You are designing the load-carrying layer of a small weighing platform for a shot glass. The origin is the glass's axis, on the pad below.

That pad is 54 mm long in y and 20 mm wide, from x −12.5 to 7.6, with M3 holes at x 0, y ±22.5. On the glass's axis lie a washer, 15 mm across and 1 mm thick, and a screw head on it, 1.5 mm high; neither may touch what lies above your part. A thin film goes on top, and the glass stands on it on a ring 26 to 31 mm across.

Underneath, a load cell 12.7 mm wide reaches from x −8 to x 47.6 and should be sheltered from drips. Nothing outside the pad may touch the platform: a bottle stands from y 36.5 on, and a display ends at y −37. Worst load: 49 N on the glass. One a year.

Washer and screw head stand 2.5 mm high, so 3 mm sheet hides them with 0.5 mm to spare, or 0.3 mm if the sheet is 2.8 mm thick. Cast sheet sold as 3 mm can be as thin as 2.3 mm, and the screw head would then stand 0.2 mm proud and touch the film, so pick the sheet with callipers: 2.8 mm at least. Clear acrylic, cut by laser, suits a single flat piece that gets wet.

The middle hole is 16 mm, 0.5 mm clear round the washer. The glass's ring starts at 26 mm, so it stands wholly on solid plate. Where the ring overhangs the 20 mm wide pad, the plate carries the load back to it.

The plate is 100 mm long in x, centred on the glass, so it reaches past the load cell's end at 47.6 mm and works as its roof. Across it is 54 mm, as long as the pad, which leaves 9.5 mm to the bottle. The corners have 20 mm radii.

Two 3.4 mm holes at y ±22.5 take the M3 screws that hold plate and pad together.

CAD program (build123d, mm):

```python
"""Scale plate."""

from build123d import *

T = 3
M3_HOLE = 3.4
LARGE_WASHER_D = 15
PLATFORM_W, PLATFORM_L, PLATFORM_R, PLATFORM_BOLTS = 100, 54, 20, 45
HEAD_WAY = LARGE_WASHER_D + 1
thickness = T
opening = HEAD_WAY

with BuildPart() as layer:
    with BuildSketch():
        RectangleRounded(PLATFORM_W, PLATFORM_L, PLATFORM_R)
        if opening:
            Circle(opening / 2, mode=Mode.SUBTRACT)
        with GridLocations(0, PLATFORM_BOLTS, 1, 2):
            Circle(M3_HOLE / 2, mode=Mode.SUBTRACT)
    extrude(amount=thickness)

result = layer.part
```
